Design the foot of a floor-mounted robot, 60 a year, for indoor use. Datum: floor level, on the vertical turning axis, x forward.

- Floor: M24 anchors; footprint within 1,100 x 900 mm.
- Reducer: 470 mm spigot, 20 deep, seated at z = 120; 24 M12 screws on a 535 circle. It is full of grease.
- Cable tube, 100 outside and 88 inside, pressed in and sealed with its lower end at z = 78. A cable bundle passes from the rear into it.
- Upright socket plate, 296 square, at x = -540, centred at z = 174.
- Battery cover, 190 x 150, on the side y = 150, centred at x = -425, z = 123.
- Stop dog, 36 wide, on a 40 mm pressed pin at x = -466, z = 324. Stop it at 42 degrees either way; the striker pushes with 28 kN.
- Gauge pin, 10 mm, that marks the turning axis's zero: it drops through the turning parts into a reamed hole at x = -334, y = 0, with its mouth at z = 214.

Turning parts fill radius 262 from z = 153, 350 from z = 286 and 410 from z = 314. Tilting moment: 78.4 kN m in an emergency stop.

The base needs stiffness, a grease-tight floor and a cable room in one piece. I choose ductile iron, sand cast with cores; 60 a year pays for a pattern but not for permanent tooling.

The foot plate is 45 mm thick. Eight anchors stand about 410 mm from the axis, so 78.4 kN m puts up to 78.4 / (4 x 0.41) = 48 kN into one of them. An 8 mm relief leaves four corner pads, which sit better on concrete than one large face. Four M16 jacking screws level it.

Under the reducer a 16 mm floor parts the grease above from the cables below. The tube's seat, 18 mm deep, lies in a thicker ring round the hole. A passage 170 mm wide leads from the tube to the rear box.

The box has 12 mm walls and steps down toward the axis to pass under the turning parts. A solid block in its top holds the dog's pin over 50 mm, and two cast horns stop the dog. Only seats, pads and holes are machined.

CAD program (FreeCAD, mm):

```python
"""Base."""

import math
import FreeCAD as App
import Part
from FreeCAD import Vector

LEAD_IN = 1
FOOT_X, FOOT_HALF, FOOT_T, BASE_R, BASE_TOP = 390, 370, 45, 285, 120
BOX_X = -540
BOX_HALF = 150
BOX_Z = (24, 324)
BOX_WALL = 12
CASE1_D = 470
CASE1_CIRCLE = 535
CASE1_SCREWS = 24
TUBE1_D, TUBE1_BORE, TUBE1_Z = 100, 88, (78, 395)
DOG_X = -466
DOG_ENDS = (-66, 102)
DOG_HALF = 18
DOG_SWING = 42
DOG_SEAT = 40
DOG_SEAT_T = 50
ZERO_PIN = 10
ZERO1_R = 334
PITCH = {3: 0.5, 4: 0.7, 5: 0.8, 6: 1, 8: 1.25, 10: 1.5, 12: 1.75, 16: 2, 20: 2.5, 24: 3}
CLEAR = {3: 3.4, 4: 4.5, 6: 6.6, 8: 9, 10: 11, 12: 13.5, 16: 17.5, 20: 22, 24: 26}
SINK = {6: 11, 8: 15, 10: 18, 12: 20, 16: 26, 20: 33, 24: 46}
X_AXIS, Z_AXIS = Vector(1, 0, 0), Vector(0, 0, 1)


def pos(x, y, z=0, axis=Z_AXIS, angle=0):
    return App.Placement(Vector(x, y, z), App.Rotation(axis, angle))


def near(x, z, y):
    return pos(x, y, z, X_AXIS, 90)


def far(x, z, y):
    return pos(x, y, z, X_AXIS, -90)


def under(x, y, z):
    return pos(x, y, z, X_AXIS, 180)


def polar(r, angle):
    return r * math.cos(math.radians(angle)), r * math.sin(math.radians(angle))


def ring(place, circle, count, start=0):
    return [place * pos(*polar(circle / 2, start + 360 * k / count)) for k in range(count)]


def corners(place, w, h):
    return [place * pos(i * w / 2, j * h / 2) for i in (-1, 1) for j in (-1, 1)]


def turned_over(places, by):
    """The same places seen from the other face, which lies so far behind."""
    return [p * under(0, 0, -by) for p in places]


def outline(*points):
    """A face through corners (u, v) or (u, v, radius); a negative radius is a chamfer."""
    spots, arcs = [Vector(p[0], p[1], 0) for p in points], []
    for k, p in enumerate(points):
        here = spots[k]
        if len(p) == 2:
            arcs.append((here,))
            continue
        a, b = (spots[k - 1] - here).normalize(), (spots[(k + 1) % len(spots)] - here).normalize()
        if p[2] < 0:
            arcs.append((here - a * p[2], here - b * p[2]))
            continue
        half = math.acos(a.dot(b)) / 2
        middle = (a + b).normalize()
        arcs.append((here + a * (p[2] / math.tan(half)), here + middle * (p[2] / math.sin(half) - p[2]), here + b * (p[2] / math.tan(half))))
    edges = []
    for arc, following in zip(arcs, arcs[1:] + arcs[:1]):
        if len(arc) > 1:
            edges.append((Part.Arc(*arc) if len(arc) == 3 else Part.LineSegment(*arc)).toShape())
        edges.append(Part.LineSegment(arc[-1], following[0]).toShape())
    return Part.Face(Part.Wire(edges))


def oblong(u0, u1, v0, v1, r=0):
    return outline(*[(u, v, r) if r else (u, v) for u, v in ((u0, v0), (u1, v0), (u1, v1), (u0, v1))])


def prism(face, place, depth, edge=0, foot=0):
    """The face raised from a place; its top edge and its foot may be rounded."""
    body = face.extrude(Vector(0, 0, depth))
    if edge:
        body = body.makeFillet(edge, max(body.Faces, key=lambda f: f.CenterOfMass.z).Edges)
    if foot:
        body = body.makeFillet(foot, min(body.Faces, key=lambda f: f.CenterOfMass.z).Edges)
    return body.transformed(place.toMatrix())


def slab(face, y0, y1):
    """A side outline (x, z) between two values of y."""
    return prism(face, near(0, 0, y1), y1 - y0)


def section(*points):
    """Half the cut through a round piece, corners (r, z) or (r, z, radius), ready to be revolved about z."""
    return outline(*points).transformed(near(0, 0, 0).toMatrix())


def lathed(*points):
    return section(*points).revolve(Vector(0, 0, 0), Z_AXIS, 360)


def tapped(name, places, m, deep, through=False):
    pitch = PITCH[m]
    return name, "tap", places, [(m, deep)] + ([] if through else [(round(m - pitch, 1), deep + 3 * pitch)])


def passing(name, places, m, deep, sunk=0):
    return name, "drill", places, ([(SINK[m], sunk)] if sunk else []) + [(CLEAR[m], deep)]


def reamed(name, places, d, deep):
    return name, "ream", places, [(d, deep)]


def seat(name, place, *steps):
    return name, "bore", [place], list(steps)


def grease_outlet(place, deep):
    """Opened while the reducer is being filled with grease"""
    return "grease outlet", "tap", [place], [(10, 11), (9, deep)]


def zero_holes(deep, *places, d=ZERO_PIN):
    return reamed("mastering holes", list(places), d, deep)


def clamping(places, deep):
    """Holes by which a casting is screwed to the machine's table"""
    return "clamping holes", "clamp", places, [(CLEAR[6], deep)]


def cut(body, table):
    """Takes the holes of a table out of the piece that is being built."""
    for name, kind, places, steps in table:
        points, top = [(0, 0)], 0
        for d, deep in steps:
            points += [(d / 2, -top), (d / 2, -deep)]
            top = deep
        if kind == "bore":
            r = steps[0][0] / 2
            points[1:2] = [(r + LEAD_IN, 0), (r, -LEAD_IN)]
        tool = lathed(*points, (0, -top))
        body = body.cut([tool.transformed(p.toMatrix()) for p in places]).removeSplitter()
    return body


def cover_screws(place, size):
    return corners(place, size[0] - 30, size[1] - 30)


CASE1_PLACES = ring(pos(0, 0, BASE_TOP), CASE1_CIRCLE, CASE1_SCREWS, 7.5)
PANEL = App.Placement(Vector(BOX_X, 0, sum(BOX_Z) / 2), App.Rotation(Vector(0, -1, 0), Vector(0, 0, 1), Vector(-1, 0, 0)))
PANEL_SIZE = (2 * BOX_HALF - 4, BOX_Z[1] - BOX_Z[0] - 4)
PANEL_SCREWS = [PANEL * pos(i * (PANEL_SIZE[0] / 2 - 10), j * (PANEL_SIZE[1] / 2 - 10)) for i in (-1, 0, 1) for j in (-1, 0, 1) if i or j]
QUARTERS = [(i, j) for i in (-1, 1) for j in (-1, 1)]
BOX_FLOOR = BOX_Z[0] + 10
BASE_CLIPS = [pos(-352, side * 58, BOX_FLOOR) for side in (-1, 1)]
EARTH_SCREW, BASE_OUTLET = pos(-450, -112, BOX_FLOOR), far(0, 95, BASE_R + 1)
BOX_HATCH, BOX_HATCH_SIZE = far(-425, 123, BOX_HALF), (190, 150)
DOG, BASE_ZERO = pos(DOG_X, 0, BOX_Z[1]), pos(-ZERO1_R, 0, 214)


def base_casting():
    side = [(338, 48, 12), (342, 215, 90), (FOOT_X + 5, FOOT_HALF, 14), (262, FOOT_HALF, 60), (178, 338, 70), (98, FOOT_HALF - 2, 90)]
    front = [(378, 48, 8), *side]
    plan = front + [(-x, y, r) for x, y, r in side[::-1]] + [(-x, -y, r) for x, y, r in side] + [(x, -y, r) for x, y, r in front[::-1]]
    box = [(BOX_X, BOX_Z[0]), (-250, BOX_Z[0]), (-250, 118), (-289, 118), (-289, 204, 10), (-402, 204, 8), (-402, 276, 6), (-426, 276, 6), (-426, BOX_Z[1], 8), (BOX_X, BOX_Z[1])]
    room = [(BOX_X + 16, BOX_FLOOR), (-301, BOX_FLOOR), (-301, 192, 6), (-414, 192, 12), (-414, 264, 6), (-438, 264, 8), (-438, BOX_Z[1] - BOX_WALL, 6), (BOX_X + 16, BOX_Z[1] - BOX_WALL)]
    w, h = BOX_HATCH_SIZE
    base = prism(outline(*plan), pos(0, 0, 0), FOOT_T, 4)
    base = base.fuse(lathed((0, 10), (322, 10), (322, 52, -3), (BASE_R + 2, 54, -6), (BASE_R, BASE_TOP), (0, BASE_TOP))).removeSplitter()
    base = base.fuse(slab(outline(*box), -BOX_HALF, BOX_HALF)).removeSplitter()
    for side in (-1, 1):
        horn = oblong(DOG_ENDS[0], -38, *sorted((side * DOG_HALF, side * 62)), 5)
        base = base.fuse(prism(horn, DOG * pos(0, 0, -2, Z_AXIS, -side * DOG_SWING), 42, 4)).removeSplitter()
    base = base.fuse(lathed((0, -12), (15, -12), (14, 0, 2), (0, 0)).transformed(BASE_ZERO.toMatrix())).removeSplitter()
    base = base.cut(slab(outline(*room), BOX_WALL - BOX_HALF, BOX_HALF - BOX_WALL))
    base = base.cut(prism(oblong(-126, 126, -126, 126, 20), PANEL * pos(0, 0, -20), 25))
    base = base.cut(prism(oblong(20 - w / 2, w / 2 - 20, 20 - h / 2, h / 2 - 20, 24), BOX_HATCH * pos(0, 0, -BOX_WALL - 1), BOX_WALL + 2))
    base = base.fuse(prism(oblong(-42, 36, -95, 95, 8), DOG * pos(0, 0, -DOG_SEAT_T), DOG_SEAT_T - 4, foot=4)).removeSplitter()  # carries the dog's pin and the horns
    base = base.cut(Part.makeCylinder(DOG_SEAT / 2 - 4, 2 * DOG_SEAT_T + 2, Vector(DOG_X, 0, BOX_Z[1] - DOG_SEAT_T - 1)))
    # cable way from the box to the middle, the room under the reducer, and the relief between the feet
    base = base.cut(prism(oblong(-310, -150, -85, 85, 8), pos(0, 0, 36), 42))
    base = base.cut(lathed((0, -1), (246, -1), (244, 80, -10), (70, 80), (66, 70), (TUBE1_BORE / 2, 70, 5), (TUBE1_BORE / 2, 96), (226, 96), (228, BASE_TOP + 1), (0, BASE_TOP + 1)))
    base = base.cut(prism(oblong(-12, 12, 202, 225, 6), pos(0, 0, 89), 10))  # sump at the grease outlet
    base = base.cut(Part.makeBox(2 * FOOT_X + 20, 330, 16, Vector(-FOOT_X - 10, -165, -8)))
    base = base.cut(Part.makeBox(380, 2 * FOOT_HALF + 20, 16, Vector(-190, -FOOT_HALF - 10, -8)))
    return base.removeSplitter()


def base_holes():
    return [seat("reducer spigot", pos(0, 0, BASE_TOP), (CASE1_D, 22)),
            seat("cable tube seat", pos(0, 0, 96), (TUBE1_D, 96 - TUBE1_Z[0])),
            tapped("reducer screws", CASE1_PLACES, 12, 24),
            passing("anchor bolts", [pos(i * x, j * y, FOOT_T) for i, j in QUARTERS for x, y in ((318, 258), (268, 312))], 24, FOOT_T + 1, 3),
            tapped("jacking screws", [pos(i * 358, j * 343, FOOT_T) for i, j in QUARTERS], 16, FOOT_T + 1, through=True),
            reamed("floor dowels", [pos(i * x, j * y, FOOT_T) for i, j in QUARTERS for x, y in ((320, 343), (338, 312))], 16, FOOT_T + 1),
            tapped("earthing points", [near(x, 13, -FOOT_HALF) for x in (-352, -305, -284)], 6, 12),
            seat("dog pin seat", DOG, (DOG_SEAT, DOG_SEAT_T + 1)), zero_holes(14, BASE_ZERO),
            tapped("battery cover screws", cover_screws(BOX_HATCH, BOX_HATCH_SIZE), 6, BOX_WALL + 1, through=True),
            tapped("connector plate screws", PANEL_SCREWS, 6, 11),
            tapped("cable clips and earth", turned_over([*BASE_CLIPS, EARTH_SCREW], BOX_FLOOR - BOX_Z[0]), 6, BOX_FLOOR - BOX_Z[0] + 1, through=True),
            grease_outlet(BASE_OUTLET, 74),
            clamping([pos(x, j * 346, FOOT_T) for x in (-60, 60) for j in (-1, 1)] + [pos(355, 0, FOOT_T)], FOOT_T)]


result = cut(base_casting(), base_holes())
Part.show(result)
```
